A stapler's magazine reports a low stack when a steel flag on its follower passes an inductive sensor, and this part carries that sensor on the magazine's 3 mm back plate. Measured from the centre of a vertical slot in the plate, the flag covers −6.5 to 19.5 mm and its outer face runs 2.15 mm off the plate; two M3 screws come through the plate at 25.5 mm, 228.5 mm apart in height. The sensor has a range of 4 mm, is held by two M3 screws 10 mm apart, overhangs them by 13 mm towards the flag, and should be adjustable between 26 and 56 mm above the lower plate screw. A hand may press on the plate with 100 N, the slot weakens it, and 200 units are built a year.

A short bracket would hold the sensor, but the plate also needs help beside its slot. I therefore run one bar past both plate screws, 238.5 mm long, so that it stiffens the plate as well.

Its thickness sets the sensing gap: 4 − 2.15 = 1.85 mm, less than half of the sensor's range, so some play in the flag does no harm. The bar is 8 mm wide and stays 2 mm clear of the flag.

Five M3 threads at 10 mm pitch give the sensor four heights, with its middle 26, 36, 46 or 56 mm above the lower plate screw. Two more threads near the ends take the plate's screws. All go right through, which makes them easy to tap.

The bar is laser-cut from 4 mm 6061 plate, then drilled and tapped in a jig.

The part in CadQuery (millimetres):

```python
"""Sensor rail. Stiffens the back plate beside its slot, and carries the level sensor at a choice of heights.

The origin is the stapler's nose tip, with z up: the slot's centre lies at x = 192.5, the plate's face under the rail at y = 6.1, and the lower plate screw at z = 94.
"""

import cadquery as cq

FAR_Y = 6.1
LEVEL_X, LEVEL_W, LEVEL_T, LEVEL_ZS, LEVEL_HOLES = 218, 8, 4, (94, 322.5), [115 + 10 * k for k in range(5)]  # sensor rail

LEVEL_SPOTS = [(0, z) for z in LEVEL_ZS]
SENSOR_RAIL_HOLES = LEVEL_SPOTS + [(0, z) for z in LEVEL_HOLES]

rail = (
    cq.Workplane("XZ", origin=(LEVEL_X, FAR_Y, 0))
    .moveTo(0, sum(LEVEL_ZS) / 2)
    .rect(LEVEL_W, LEVEL_ZS[1] - LEVEL_ZS[0] + 10)
    .extrude(-LEVEL_T)
    .pushPoints(SENSOR_RAIL_HOLES)
    .hole(3)
)

result = rail
```
